Hoses and a cable reach a sliding table through a plastic drag chain. Its fixed end needs a shelf on the front of the machine's base. Datum: the base's front face, its middle and the floor.

The front is a flat 8 mm steel plate whose top is at 535. Above it, flush with its face, a beam starts at 560. Two hoses and a cable, each 8 mm thick, come forward through this gap near x = 0 and run right to the chain. The shelf's top is to be at 540.

The chain is 36 mm wide, its middle 27 mm in front of the face. Its end piece is held by two M4 x 8 countersunk screws at x = 177 and 191, through a 3 mm floor. The next three links, out to x = 354, never lift.

Everything together weighs under 1 kg. Chips fall on it. 150 a year.

A length of standard angle already has the two faces needed, one for the chain and one for the wall. I saw 350 mm off 45 x 45 x 4 mm S235 angle, drill it, tap it and paint it.

The chain's outer edge lies 27 + 18 = 45 mm from the wall, so the 45 mm leg carries its full width. The length runs from x = 0, where the hoses come out, to x = 350, under the three links that always lie flat. With the top at 540, 20 mm remain below the beam for the 8 mm hoses.

The other leg hangs down against the wall. Three M6 screws hold it through 6.6 mm holes, 145 mm apart and 32 mm below the top.

Two M4 threads in the shelf take the chain's end piece. The 4 mm of steel gives them more than five turns, so no nuts are needed underneath.

The model, in FreeCAD:

```python
"""Chain tray.

Drawn from its right end: x = 0 here is x = 350 on the base, and x runs left.
y runs down from the shelf's top, at 540 above the floor, and z forward from the base's front face.
"""

import FreeCAD as App
import Part
from FreeCAD import Vector

TRAY_X, TRAY_Z, TRAY_LEG, TRAY_T = (0, 350), 540, 45, 4
TRAY_SCREWS, TRAY_HOLE_Z = (30, 175, 320), TRAY_Z - 32
CHAIN_X = 219
CHAIN_Y = -27
CHAIN_END = 48
CHAIN_FLOOR = 26
CHAIN_HOLES = 14
CLEAR = {4: 4.5, 5: 5.5, 6: 6.6, 8: 9, 10: 11, 12: 13.5}
BACK = Vector(0, 1, 0)
UP = Vector(0, 0, 1)


def span(size, middle=0):
    return middle - size / 2, middle + size / 2


def grid(xs, ys, zs):
    """Every point of these coordinates, each a number or several."""
    xs, ys, zs = (v if isinstance(v, (tuple, list)) else (v,) for v in (xs, ys, zs))
    return [Vector(x, y, z) for x in xs for y in ys for z in zs]


CHAIN_AT = span(CHAIN_HOLES, CHAIN_X + CHAIN_FLOOR / 2 - CHAIN_END), CHAIN_Y


def block(xs, ys, zs):
    corner = Vector(min(xs), min(ys), min(zs))
    return Part.makeBox(*(abs(b - a) for a, b in (xs, ys, zs)), corner)


def holes(points, way, d, depth):
    return [Part.makeCylinder(d / 2, depth, p, way) for p in points]


tray = block(TRAY_X, (0, TRAY_LEG), (0, TRAY_T))
tray = tray.fuse(block(TRAY_X, (0, TRAY_T), (0, TRAY_LEG))).removeSplitter()
tray = tray.cut(holes(grid(TRAY_SCREWS, TRAY_Z - TRAY_HOLE_Z, 0), UP, CLEAR[6], TRAY_T))
tray = tray.cut(holes(grid([sum(TRAY_X) - x for x in CHAIN_AT[0]], 0, -CHAIN_Y), BACK, 4, TRAY_T))

result = tray
Part.show(result)
```
